This is the soft top of the right armrest on a powered wheelchair, under the forearm of the hand that steers. It is glued to an aluminium beam 36 mm wide, whose long edges are rounded by 2 mm, so that its top is flat over 32 mm. The free length is 260 mm, from the armrest's hub at the rear, which stands 8 mm higher than the beam, to the joystick housing at the front. A rider standing up may put 565 N on it through palm or forearm. It gets sun, rain, sweat and cleaning agents and has no cover over it; 2,000 are made each year.

Without a cover the pad needs a surface of its own that sheds water and can be wiped. Polyurethane that forms a closed skin in the mould gives this in one step, with soft foam beneath.

The hub sets the thickness: at 8 mm the pad's top is level with it, and the forearm feels no step. A palm on 36 × 100 mm presses with 565 / 3,600 = 0.16 MPa. That will squeeze so thin a pad nearly flat for a moment, which is acceptable while standing up, as the beam takes the load.

It fills the beam's top, 36 × 260 mm, so no metal edge is left beside the arm. The upper edge is rounded by 3 mm and the corners by 5 mm, and the sides lean in by 3 degrees to leave the mould. The underside is flat for the glue, which holds it on the beam's flat 32 mm. Along each side, where the beam's edge rounds away for 2 mm, a bead of the same glue fills the wedge, so that sweat and dirt stay out and the pad's edge isn't easily peeled up.

CAD program (CadQuery, mm):

```python
"""Armrest pad right."""

import cadquery as cq

REST_BEAM = (36, 50)
REST_START = -48
REST_END = {1: -348, -1: -308}
PAD_T = 8

length = REST_START - REST_END[-1]

pad = (
    cq.Workplane("XY", origin=(0, -length / 2, 0))
    .placeSketch(cq.Sketch().rect(REST_BEAM[0], length).vertices().fillet(5))
    .extrude(PAD_T, taper=3)
    .faces(">Z")
    .edges()
    .fillet(3)
)

result = pad
```
